- Signals that a pipette tip is on: two rods rise 2 mm, and this part must then block a light barrier.
- Datum: a fixed Ø3 guide rod's axis, and the top of the clips on the two rods at rest. x runs right, y back.
- Rods: Ø2, at x -5.5 and 6.5. Springs of Ø2.9 press the part onto the clips with 0.7 N each.
- The part lies in a slot of the pusher that is open to the front and both sides. The slot is 3.2 high from the datum up, its back wall at y 2.1. That wall has an upright keyway, 2 wide, at x 3.4. The part must stay in place there before the rods are fitted.
- Light barrier: slot 2 wide at x 13.9, open to the front and below, from y -2.0 to 0.1; beam 6.0 above the datum.
- A circuit board's edge begins at x 10.7, front face at y 0.9. The cover is at y -3.4.
- Dry, indoors. 1,000 yearly.

The rods lift the part against light springs, and it must be thin in the slot, so I cut it by laser from 0.4 mm 304 sheet and bend it once. With 2 mm of lift, 0.8 of the slot's height stays free.

Two Ø2.2 holes fit the rods. Round the guide rod the plate is cut away with 0.45 to spare and left open at the back. A tongue 1.5 wide enters the keyway and locates the plate sideways until the rods come through.

To the right only a narrow arm goes on, from y -2.9 to -0.7. It passes 1.6 in front of the board and 0.5 behind the cover. At its end the blade is bent up, 5 mm high, in the middle of the barrier's slot with 0.8 on each side.

At rest the blade's edge lies 1 mm below the beam; raised, it stands 1 mm above. Either state has the same margin.

CAD program (build123d, mm):

```python
"""Tip flag."""

from build123d import *

GUIDE_X = 50.5
GUIDE_D = 3
FLAG_Y = -0.7
RODS = (45, 57)
ROD_D = 2
PUSHER_BACK = 3.2
FLAG_KEY_X = 3.4
FLAG_KEY = 1.5
TIP_FLAG_T = 0.4
TIP_FLAG_H = 5
TIP_FLAG_BEND = 0.5
TIP_FLAG_Y = (-2.9, 1.9)
TIP_X = 64.4
UP = (0, 0, 1)
FRONT = (0, -1, 0)


def upright(y):
    """The plane at that y, with x and height as its axes."""
    return Plane.XZ.offset(-y)


def outline(plane, corners):
    """A closed sketch through corners (u, v) or (u, v, radius)."""
    with BuildSketch(plane) as sketch:
        Polygon(*[corner[:2] for corner in corners], align=None)
        for u, v, *radius in corners:
            if radius:
                fillet(sketch.vertices().sort_by_distance((u, v, 0))[0], radius[0])
    return sketch.sketch


def tip_flag_plan(end):
    """The flag's plate, from beyond the left ejector rod out to x = end. The origin lies on the guide rod's axis."""
    (front, back), left, right, way = TIP_FLAG_Y, RODS[0] - GUIDE_X - 2.2, RODS[1] - GUIDE_X + 2.2, GUIDE_D / 2 + 0.45
    key_left, key_right, key_end = FLAG_KEY_X - FLAG_KEY / 2, FLAG_KEY_X + FLAG_KEY / 2, PUSHER_BACK - 0.4
    with BuildSketch() as plan:
        add(outline(Plane.XY, [(left, front, 0.8), (end, front), (end, FLAG_Y), (right, FLAG_Y, 0.5), (right, back, 0.8),
                               (key_right, back), (key_right, key_end, 0.4), (key_left, key_end, 0.4), (key_left, back), (way, back, 0.5),
                               (way, -way, 1.5), (-way, -way, 1.5), (-way, back, 0.5), (left, back, 0.8)]))
        with Locations(*[(x - GUIDE_X, 0) for x in RODS]):
            Circle(ROD_D / 2 + 0.1, mode=Mode.SUBTRACT)
    return plan.sketch


TIP_FLAG_ROOT = TIP_X - GUIDE_X - TIP_FLAG_T / 2 - TIP_FLAG_BEND

inner, outer = TIP_FLAG_ROOT + TIP_FLAG_BEND, TIP_FLAG_ROOT + TIP_FLAG_BEND + TIP_FLAG_T
with BuildPart() as flag:
    extrude(tip_flag_plan(TIP_FLAG_ROOT - 1), TIP_FLAG_T, dir=UP)
    blade = [(TIP_FLAG_ROOT - 1, 0), (outer, 0, TIP_FLAG_BEND + TIP_FLAG_T), (outer, TIP_FLAG_H), (inner, TIP_FLAG_H), (inner, TIP_FLAG_T, TIP_FLAG_BEND), (TIP_FLAG_ROOT - 1, TIP_FLAG_T)]
    extrude(outline(upright(FLAG_Y), blade), FLAG_Y - TIP_FLAG_Y[0], dir=FRONT)

result = flag.part
```
